Two of these go into each microscope stand, in the middle of its fine-focus gear train. Each turns freely on a fixed or rotating 2.96 mm spindle, is driven by a brass wheel fixed to it, and drives the next brass wheel.

Both wheels have 38 teeth of module 0.5, a 20° pressure angle and a profile shift of -0.2, and are 3 mm thick. Axes are 13.25 mm apart and each stage reduces 38 to 15.

Measure along the spindle from the pinion's free end. The driven wheel lies within the first 3.4 mm. The fixed wheel has a 5.0 mm bore and lies from 3.9 to 6.9 mm. The two wheels overlap in plan and must not touch.

A hand's 3 N m at the output comes back as 0.41 N m on the more heavily loaded pinion. That makes 6,000 a year, for indoor use.

Each pinion must drive one wheel and hold another beside it. It has 15 teeth of module 0.5 with a shift of +0.2, which cancels the wheel's -0.2 at 13.25 mm centres and keeps the tooth roots from being undercut.

The worst tooth force is 407 / 3.75 = 109 N, or 109 / (3 x 0.5 x 0.33) = 220 MPa on the wheel's 3 mm of face, where 0.33 is the Lewis factor of 15 teeth with this shift and backlash. Free-cutting steel takes that and suits turning and hobbing 6,000 small parts a year.

The teeth are 3.9 mm long although the wheels are 3 mm thick. The extra length holds the overlapping wheels apart.

The second wheel presses on a knurled spigot, 5.03 mm across and 3 mm long. The spigot is smaller than the 6.45 mm tooth root, so the hob has room to run out and the tooth ends make a shoulder for the wheel. A 3.0 mm bore runs right through, with 0.04 mm of play on the spindle.

CAD program (FreeCAD, mm):

```python
"""Reducer pinion."""

import FreeCAD as App
import Part
from FreeCAD import Vector
from math import acos, cos, degrees, pi, radians, sin, tan

tight = 0.03
module = 0.5
pinion_teeth = 15
backlash = 0.04
shift = 0.2
wheel_t = 3
pinion_t = 3.9
gear_gap = 0.1
spigot_d = 5
gear_step = pinion_t + wheel_t + gear_gap
fine_d = 3


def rod(d, z0, z1):
    return Part.makeCylinder(d / 2, z1 - z0, Vector(0, 0, z0))


def polar(r, angle):
    return Vector(r * cos(radians(angle)), r * sin(radians(angle)), 0)


def gear(teeth, x, module=module):
    """Involute spur outline with profile shift x; a tooth lies on +x."""
    pitch_r, angle = module * teeth / 2, radians(20)
    base_r, root_r, tip_r = pitch_r * cos(angle), pitch_r - module * (1.25 - x), pitch_r + module * (1 + x)
    half = (module * (pi / 2 + 2 * x * tan(angle)) - backlash) / (2 * pitch_r) + tan(angle) - angle
    flank = [(r, degrees(half - tan(acos(base_r / r)) + acos(base_r / r))) for r in (base_r, (base_r + tip_r) / 2, tip_r)]
    foot = flank[0][1]
    pitch = 360 / teeth
    edges = []
    for i in range(teeth):
        a = i * pitch
        rise = [polar(r, a - t) for r, t in flank]
        fall = [polar(r, a + t) for r, t in reversed(flank)]
        start, end = polar(root_r, a - foot), polar(root_r, a + foot)
        edges += [
            Part.LineSegment(start, rise[0]).toShape(),
            Part.Arc(*rise).toShape(),
            Part.LineSegment(rise[2], fall[0]).toShape(),
            Part.Arc(*fall).toShape(),
            Part.LineSegment(fall[2], end).toShape(),
            Part.Arc(end, polar(root_r, a + pitch / 2), polar(root_r, a + pitch - foot)).toShape(),
        ]
    return Part.Face(Part.Wire(edges))


part = gear(pinion_teeth, shift).extrude(Vector(0, 0, pinion_t))
part = part.fuse(rod(spigot_d + tight, pinion_t, pinion_t + wheel_t))
part = part.cut(rod(fine_d, 0, gear_step))

result = part.removeSplitter()
Part.show(result)
```
